The robot vacuum finds its dock by a level infrared beam, which may come from any side. The receiver looks straight up, so this part has to turn the beam down onto it and protect it from knocks and dust.

Take the flat top face of the bumper as datum, 80 mm above the floor.
- The bumper has a round, straight hole, 9.2 mm across, through a wall about 2.6 mm thick.
- The receiver is 6.2 mm across and 4 mm tall. Its base lies 1.2 mm below the datum, on the hole's axis.
- The machine must pass under furniture with 100 mm of clearance.

50,000 a year.

Light from every side calls for a shape that is round about the receiver's axis. A cone sunk into the top of a clear body does this without a mirror coating.

The cone is 8 mm across and 4 mm deep, so its wall stands at 45°. Polycarbonate has a refractive index near 1.58, and light inside it is totally reflected beyond arcsin(1/1.58) = 39°. A level beam therefore turns straight down. PC also stands up to knocks.

The dome is 13 mm across and rises 8 mm, to 88 mm above the floor. A 9 mm spigot, 2 mm long, centres it in the bumper's hole, and the step above rests on the top face for gluing.

Underneath, a 6.4 mm bore takes the receiver up to a flat roof, 1.2 mm below the cone's point. All faces open up or down, so a two-part mould makes it.

The part in build123d (millimetres):

```python
"""Receiver dome. The cone sunk in its top mirrors a level beam from any side down onto the receiver"""

from build123d import *

TOP = 80
HEIGHT = 88
DOME_D = 13
DOME_CONE = 4
RECEIVER_Z = 78.8


def outline(*corners):
    """A polygon; a third number rounds that corner."""
    area = sum(a[0] * b[1] - a[1] * b[0] for a, b in zip(corners, corners[1:] + corners[:1]))
    face = Face(Wire.make_polygon([c[:2] for c in corners[::1 if area > 0 else -1]]))
    for x, y, r in (c for c in corners if len(c) == 3 and c[2]):
        face = face.fillet_2d(r, [face.vertices().sort_by_distance((x, y, 0))[0]])
    return face


def turned(*corners, at=(0, 0)):
    """A profile of (radius, z) revolved about an upright axis; its seam lies toward the tail."""
    return Pos(*at) * Solid.revolve(Plane.YZ.location * outline(*corners), 360, Axis.Z)


r, high, roof = DOME_D / 2, HEIGHT - TOP, RECEIVER_Z + 4 - TOP
with BuildPart() as dome:
    add(turned((r - 3.2, -2), (r - 2, -2), (r - 2, 0), (r, 0), (r - 0.3, high, 1.5), (DOME_CONE, high), (0, high - DOME_CONE), (0, roof), (r - 3.3, roof)))

result = dome.part
```
